Two of these run lengthwise under the deck of a small AGV, one on each side, and carry the deck sheet. That makes 400 a year.

Measure from the vehicle's middle, forward positive. Steel posts, 19.05 mm square, are welded under the rail at −196, −95, 105 and 162.5 mm; their tops are 19.05 mm below the deck's underside. Cross members of the same square section are welded to its inner side at −272 and 272 mm. The deck is held from above by M6 screws at −240, 0 and 240 mm, and it comes off for every service. The screws reach 11.3 mm below the deck's underside.

Worst load: half of a 100 kg payload, 490 N, at any one screw. The body's end walls leave 300 mm each way. Cleanroom, painted chassis.

The posts fix the height, so this is a 19.05 mm square tube, sawn to 563 mm. At that length its ends are flush with the outer faces of the cross members. Mild steel suits the welded, painted frame.

A 1.6 mm wall is too thin to tap for screws that are undone at every service. Three 9 mm holes in the top take M6 rivet nuts instead. They are drilled after welding, in a jig with the deck's pattern, so that weld distortion does not shift them.

The wall thickness is checked at two places. At the front screw, 68 mm beyond the last post, 490 x 68 / 571 = 58 MPa. At the middle hole, over a clear span of 181 mm and with the hole taken off the section, it is about 58 MPa. Both are a quarter of the yield stress.

CAD program (CadQuery, mm):

```python
"""Deck rail. It lies along z, with the vehicle's middle at z = 0; its top is the +y face."""

import cadquery as cq

TUBE = 19.05
TUBE_R = 2
FRAME_WALL = 1.6
CROSS_Y = 272
DECK_SCREW_Y = 240
RIVET_NUT = 9


def cut_tube(length, wall):
    """A length of the small square tube along z."""
    bore = TUBE - 2 * wall
    inside = cq.Workplane("XY").box(bore, bore, length).edges("|Z").fillet(TUBE_R - wall)
    return cq.Workplane("XY").box(TUBE, TUBE, length).edges("|Z").fillet(TUBE_R).cut(inside)


DECK_RAIL_L = 2 * CROSS_Y + TUBE

rivet_nuts = (
    cq.Workplane("XZ")
    .pushPoints([(0, k * DECK_SCREW_Y) for k in (-1, 0, 1)])
    .circle(RIVET_NUT / 2)
    .extrude(-TUBE)
)

result = cut_tube(DECK_RAIL_L, FRAME_WALL).cut(rivet_nuts)
```
